This part fixes a drone's folding arm to its hub. Let x run outward from the hub's corner, with z up from the arm's axis. A rotor lifts with up to 560 N at x = 1,010 mm.

Inside the corner, the part sits between two plates, each 3.04 mm thick, 63.5 mm apart. Both have two holes on the axis, at x = -61 and -21: 14 mm below, 14.5 mm above. Around x = -41, on a 46 mm square, four M6 screws come from below and four M8 from above.

The arm's end face meets the part at x = 45; below z = 3.2, on both sides of the tongue, it is cut back to x = 54.5. Its tongue turns on a 10 mm pin at x = 41, z = -15, from level to 90° down. With two linings and a brake plate the tongue is 17.3 mm thick, and its flat heel lies 11 mm from the pin. The pin's 13 mm head must slide. A locking nut, M58 x 1.5 and 56.2 mm in bore, slides on from outside. Two 8 mm wires and a 4 mm cable pass through. We build 400 a year, for use in rain.

At the pin, thrust makes 560 N x 969 mm = 543 N m, and the knuckle around it must pass inside a 56.2 mm nut. So I use 7075-T6, turned for the nose and milled for the rest.

The block is 75 x 62 x 63.5 mm and fills the gap between the plates. Pegs of 13.9 mm, in one with it, stand 2.9 mm proud and take the shear in the lower plate. All eight threads are 15 mm deep.

The nose carries the M58 thread from x = 4 to 17, then a 56 mm knuckle. Its face at x = 45 takes the pressure above the pin. Below, a 17.5 mm slot leaves two cheeks. Its floor lies 11 mm behind the pin, so the tongue's heel stops there at 90°. The near cheek is bored 13 mm, so the pin's head slides and clamps the brake without bending either cheek.

A 25 mm way above the pin passes the wires. It opens into a 44.5 mm bore that lightens the block.

The model, in build123d:

```python
"""Arm root."""

import math
from build123d import *

PITCH = {3: 0.5, 4: 0.7, 5: 0.8, 6: 1, 8: 1.25, 10: 1.5}
DOWN = (Align.CENTER, Align.CENTER, Align.MAX)


def corners(x, y):
    return [(x, y), (-x, y), (-x, -y), (x, -y)]


GAP = 63.5
FLOOR, ROOF = -GAP / 2, GAP / 2
LEAD_IN = 0.5
ROOT_L, ROOT_W, ROOT_BORE, ROOT_FLOOR, ROOT_BOLT_X, ROOT_BOLT, ROOT_THREAD = 75, 62, 44.5, 6, -41, 23, 15
ROOT_BOLTS = [(ROOT_BOLT_X + x, y) for x, y in corners(ROOT_BOLT, ROOT_BOLT)]
ROOT_PEGS, PEG_HOLE, PEG_PLAY, PEG_H = [(ROOT_BOLT_X + x, 0) for x in (-20, 20)], 14, 0.1, 2.9  # two pegs in the bottom plate locate the root and take its shear
DECK_BOLT = 8
KNUCKLE_D = 56
LOCK_THREAD = 58
THREAD_FROM = 4
THREAD_TO = 17
RELIEF_D = 55.6
FACE_X, PIVOT_BACK, PIVOT_Z, PIVOT_HOLE = 45, 4, -15, 10
CHEEK_R = 12
CHEEK_BLEND = 4
TONGUE_R = 10
TONGUE_W = 13
HEEL = 11
LINING = (2 * TONGUE_R, 10.2, 1)
BRAKE_T = 2.28
BRAKE_PLAY = 0.22
SLOT_FAR = TONGUE_W / 2 + LINING[2]
BRAKE_Y = -SLOT_FAR - BRAKE_T
SLOT_NEAR = BRAKE_Y - BRAKE_PLAY
WAY_D, WAY_Z, WAY_EDGE = 25, 9.5, 1  # the cables' way through the knuckle, and the chamfer at its outer mouth
PIVOT_X = FACE_X - PIVOT_BACK
PIVOT_HEAD = 13
PIVOT_MOUTH, PIVOT_SEAT = (16, 19), (15, 15)  # spot faces for the pin and for its screw: distance from the middle, diameter
SLOT_X = PIVOT_X - HEEL  # the folded arm's flat heel stops here
ROOT_NOSE = [(0, RELIEF_D), (THREAD_FROM, RELIEF_D), (THREAD_FROM, LOCK_THREAD), (THREAD_TO - 1, LOCK_THREAD), (THREAD_TO, KNUCKLE_D), (PIVOT_X + CHEEK_R, KNUCKLE_D)]


def half_section(outside, inside=None, axis=Axis.Z):
    """A turned piece's section, from lists of (place along the axis, diameter)."""
    rim = list(outside) + list(inside or [(outside[0][0], 0), (outside[-1][0], 0)])[::-1]
    with BuildSketch(Plane.XZ if axis == Axis.Z else Plane.XY) as section:
        with BuildLine():
            Polyline(*[(d / 2, s) if axis == Axis.Z else (s, d / 2) for s, d in rim], close=True)
        make_face()
    return section.sketch


def holes(face, spots, d, depth):
    """Holes that go down from a plane."""
    with Locations(face), Locations(*spots):
        Cylinder(d / 2, depth, align=DOWN, mode=Mode.SUBTRACT)


def tapped(face, spots, d, depth):
    """Blind threads, drilled three pitches deeper."""
    holes(face, spots, d, depth)
    holes(face, spots, d - PITCH[d], depth + 3 * PITCH[d])


def lead_in(face, spots, d, size=LEAD_IN):
    """Chamfers the mouths of holes."""
    with Locations(face), Locations(*spots):
        Cone(d / 2, d / 2 + size, size, align=DOWN, mode=Mode.SUBTRACT)


def level(z, way=1):
    return Plane((0, 0, z), x_dir=(1, 0, 0), z_dir=(0, 0, way))


def on_circle(vertices, r, centre=(0, 0)):
    return [v for v in vertices if abs(math.hypot(v.X - centre[0], v.Y - centre[1]) - r) < 0.01]


PIVOT = [(PIVOT_X, PIVOT_Z)]

nose = Plane.YZ.offset(PIVOT_X + CHEEK_R)
with BuildPart() as root:
    revolve(half_section(ROOT_NOSE, axis=Axis.X), Axis.X)
    with BuildSketch(Plane.XZ) as side:
        with Locations((FACE_X / 2, PIVOT_Z / 2 + 20)):
            Rectangle(FACE_X, 40 - PIVOT_Z)
        with Locations((PIVOT_X / 2, 0)):
            Rectangle(PIVOT_X, 80)
        with Locations((PIVOT_X, PIVOT_Z)):
            Circle(CHEEK_R)
        fillet([v for v in on_circle(side.vertices(), CHEEK_R, (PIVOT_X, PIVOT_Z)) if abs(v.X - FACE_X) < 0.01], CHEEK_BLEND)
    extrude(amount=KNUCKLE_D, both=True, mode=Mode.INTERSECT)
    with Locations((-ROOT_L / 2, 0, 0)):
        Box(ROOT_L, ROOT_W, GAP)
    with Locations(*ROOT_PEGS):
        Cylinder((PEG_HOLE - PEG_PLAY) / 2, GAP + 2 * PEG_H)
    heights = root.edges().group_by(Axis.Z)
    chamfer(heights[0] + heights[-1], LEAD_IN)
    holes(Plane.YZ.offset(-ROOT_FLOOR), [(0, 0)], ROOT_BORE, ROOT_L)
    holes(nose, [(0, WAY_Z)], WAY_D, ROOT_L)
    lead_in(Plane.YZ.offset(FACE_X), [(0, WAY_Z)], WAY_D, WAY_EDGE)
    with BuildSketch(Plane.YZ.offset(SLOT_X)):
        with Locations(((SLOT_NEAR + SLOT_FAR) / 2, WAY_Z - KNUCKLE_D / 2)):
            Rectangle(SLOT_FAR - SLOT_NEAR, KNUCKLE_D)
    extrude(amount=FACE_X, mode=Mode.SUBTRACT)
    holes(Plane.XZ.offset(KNUCKLE_D / 2), PIVOT, PIVOT_MOUTH[1], KNUCKLE_D / 2 - PIVOT_MOUTH[0])
    holes(Plane.XZ.offset(PIVOT_MOUTH[0]), PIVOT, PIVOT_HEAD, PIVOT_MOUTH[0])
    lead_in(Plane.XZ.offset(PIVOT_MOUTH[0]), PIVOT, PIVOT_HEAD)
    holes(Plane.XZ, PIVOT, PIVOT_HOLE, KNUCKLE_D / 2)
    holes(Plane.XZ.offset(-PIVOT_SEAT[0]), PIVOT, PIVOT_SEAT[1], KNUCKLE_D / 2)
    tapped(level(ROOF), ROOT_BOLTS, DECK_BOLT, ROOT_THREAD)
    tapped(level(FLOOR, -1), ROOT_BOLTS, 6, ROOT_THREAD)

result = root.part
```
